A 1/20 model mining truck has a stair across its nose, from the bumper up to the driver's platform. You have the side piece that carries the steps and the hand railing; both sides of the stair use it, 400 a year.

Start from the bumper's top, at the middle of the first step. There are nine steps, evenly spaced. The last is 107 mm across towards the truck's middle and 118.5 mm up. Each is steel sheet, 22 mm wide between the sides, 10 mm deep and 1.5 thick. The first lies on the bumper, and the last touches the platform's underside 120 mm up.

On the full-size machine the hand railing stands 0.8 to 0.9 m above the steps, with a second bar about half way. Nothing loads the stair in use. It does get knocked and grabbed when people lift the truck, and it lives outdoors.

Side and railing are one piece of 1.5 mm steel sheet, laser-cut. Separate wire railings would mean a row of tiny joints on each of 400 pieces, and those are what break when somebody grabs the stair.

The lower part is a straight band at the stair's slope, 15 mm wide measured level. A 10 mm step then has 1.2 to 3.8 mm of side beyond its edges, enough for a brazed joint. The band is cut level at both ends, flush with the bumper's top and the platform's underside.

Three posts rise from the second, fifth and eighth steps. They reach 42 mm, which is 0.84 m at full size, and a second bar runs 24 mm above the steps. All bars are 2 mm wide. One such post bends easily, so the two long bars tie the outer and middle posts together. Even so, the three posts yield at about 12 N sideways on the top bar (3 x 0.75 mm³ x 200 MPa / 38 mm), so an ordinary grab, taken as 50 N, can bend the railing. It can be straightened by hand, but the stair does get grabbed, so the railing as drawn is too weak. The side must be cut from 3 mm sheet, with all bars 3 mm wide; the posts then yield at about 71 N (3 x 4.5 mm³ x 200 MPa / 38 mm). The added thickness goes outwards, so the steps stay 22 mm wide. Bare steel would rust outdoors, so the stair is painted black once the steps are brazed in.

The model, in FreeCAD:

```python
"""Stair stringer, drawn where it stands across the truck: z is up, and the stair climbs towards -y.

The middle of the first step, on the bumper's top, is at y = 86, z = 66; x = 0 is the middle of the sheet.
"""

import FreeCAD as App
import Part
from FreeCAD import Vector
from math import atan2, cos, dist, pi, sin, tan

SHEET = 1.5
DECK_Z = 186
UNDER_DECK = DECK_Z - SHEET
BUMPER_TOP = 66
BAR_W = 2
TREAD_D = 10
STAIR = ((86, BUMPER_TOP), (-21, UNDER_DECK), 9)


def at(y, z):
    """A point on the back of the sheet."""
    return Vector(-SHEET / 2, y, z)


def plate(wire):
    return Part.Face(wire).extrude(Vector(SHEET, 0, 0))


def outline(points):
    """A polygon, as thick as the sheet."""
    return plate(Part.makePolygon([at(*p) for p in [*points, points[0]]]))


def bar(a, b):
    """A straight bar with square ends, from a to b."""
    dy = (b[0] - a[0]) / dist(a, b) * BAR_W / 2
    dz = (b[1] - a[1]) / dist(a, b) * BAR_W / 2
    return outline([(a[0] + dz, a[1] - dy), (b[0] + dz, b[1] - dy), (b[0] - dz, b[1] + dy), (a[0] - dz, a[1] + dy)])


def handrail(low, high, height):
    """A post on each of the two feet and the rail between their tops, rounded at the outer corners."""
    r = BAR_W / 2
    (y0, z0), (y1, z1) = low, high
    top0, top1 = z0 + height, z1 + height
    tilt = atan2(y0 - y1, z1 - z0)  # direction square to the rail, from +y

    def around(y, z, angle):
        return at(y + r * cos(angle), z + r * sin(angle))

    foot_out0, foot_in0 = at(y0 + r, z0), at(y0 - r, z0)
    foot_out1, foot_in1 = at(y1 - r, z1), at(y1 + r, z1)
    post0, rail0 = around(y0, top0, 0), around(y0, top0, tilt)
    rail1, post1 = around(y1, top1, tilt), at(y1 - r, top1)
    inner0 = at(y0 - r, top0 - r * tan(tilt / 2))
    inner1 = at(y1 + r, top1 - r / tan(tilt / 2))
    curves = [
        Part.LineSegment(foot_out0, post0),
        Part.Arc(post0, around(y0, top0, tilt / 2), rail0),
        Part.LineSegment(rail0, rail1),
        Part.Arc(rail1, around(y1, top1, (tilt + pi) / 2), post1),
        Part.LineSegment(post1, foot_out1),
        Part.LineSegment(foot_out1, foot_in1),
        Part.LineSegment(foot_in1, inner1),
        Part.LineSegment(inner1, inner0),
        Part.LineSegment(inner0, foot_in0),
        Part.LineSegment(foot_in0, foot_out0),
    ]
    return plate(Part.Wire([c.toShape() for c in curves]))


def treads(flight):
    (y0, z0), (y1, z1), count = flight
    return [(y0 + (y1 - y0) * k / (count - 1), z0 + (z1 - z0) * k / (count - 1)) for k in range(count)]


def stringer_band(flight):
    (y0, z0), (y1, z1), _ = flight
    half = TREAD_D / 2 + 2.5
    return [(y0 - half, z0), (y0 + half, z0), (y1 + half, z1 + SHEET), (y1 - half, z1 + SHEET)]


def make_stair_stringer():
    feet = [(y + 4, z) for y, z in treads(STAIR)[1::3]]
    stringer = outline(stringer_band(STAIR))
    bars = [
        handrail(feet[0], feet[2], 42),
        bar(feet[1], (feet[1][0], feet[1][1] + 42)),
        bar(*[(y, z + 24) for y, z in feet[::2]]),
    ]
    return stringer.multiFuse(bars).removeSplitter()


result = make_stair_stringer()
Part.show(result)
```
